This is the load-bearing floor, 800 x 800 mm, of a parts tray that a robot arm unloads; it carries 1,300 N of blanks spread over its area, and coolant drips on it. Measured from its centre, it rests on six legs of 30 mm diameter with M8 threads, at (±380, ±330) and (0, ±77) mm, and on top it holds a loose 5 mm plastic grid by shoulder screws with 7 mm of M5 thread, at x = ±360 and y = −250, 0 and 250 mm. Forty are needed a year, and people reach over its edges by hand.

Bare aluminium 6061-T6 stands up to the coolant without paint that blanks would scratch off. At 8 mm the plate weighs 0.8 x 0.8 x 0.008 m³ x 2,700 = 14 kg, so one person can lift it out.

The 8 mm also takes the whole 7 mm of each grid screw's thread, with no nuts underneath. The longest span is 760 mm, between the corner legs at x = ±380. A strip 200 mm wide carries 0.41 N/mm there: 29 N m, or about 14 MPa. Stiffness matters more: the sag is roughly 3 mm at full load, an estimate to be tested.

The plate is cut by laser, with 9 mm holes for the legs' M8 screws and six M5 threads tapped in a jig. Corners have a radius of 8 mm, and the edges are broken by 0.3 mm with a hand brush, for the hands that reach over them.

CAD program (CadQuery, mm):

```python
"""Tray plate."""

import cadquery as cq

CLEAR = {3: 3.4, 4: 4.5, 5: 5.5, 6: 6.6, 8: 9, 10: 11, 16: 18}


def grid(us, vs):
    return [(u, v) for u in us for v in vs]


EDGE_BREAK = 0.3  # the plate is too large for the tumbler, so its cut edges are brushed off by hand
TRAY = 800
TRAY_PLATE = 8
POCKET_PITCH = (118, 154)
MIDDLE_LEGS = grid((0,), (-POCKET_PITCH[1] / 2, POCKET_PITCH[1] / 2))
TRAY_LEGS = grid((-380, 380), (-330, 330)) + MIDDLE_LEGS

GRID_SCREWS = grid((-360, 360), (-250, 0, 250))

result = (
    cq.Workplane("XY")
    .box(TRAY, TRAY, TRAY_PLATE, centered=(True, True, False))
    .edges("|Z")
    .fillet(8)
    .faces("<Z or >Z")
    .edges()
    .chamfer(EDGE_BREAK)
    .faces(">Z")
    .workplane(origin=(0, 0, TRAY_PLATE))
    .pushPoints(TRAY_LEGS)
    .hole(CLEAR[8])
    .faces(">Z")
    .workplane(origin=(0, 0, TRAY_PLATE))
    .pushPoints(GRID_SCREWS)
    .hole(5)
)
```
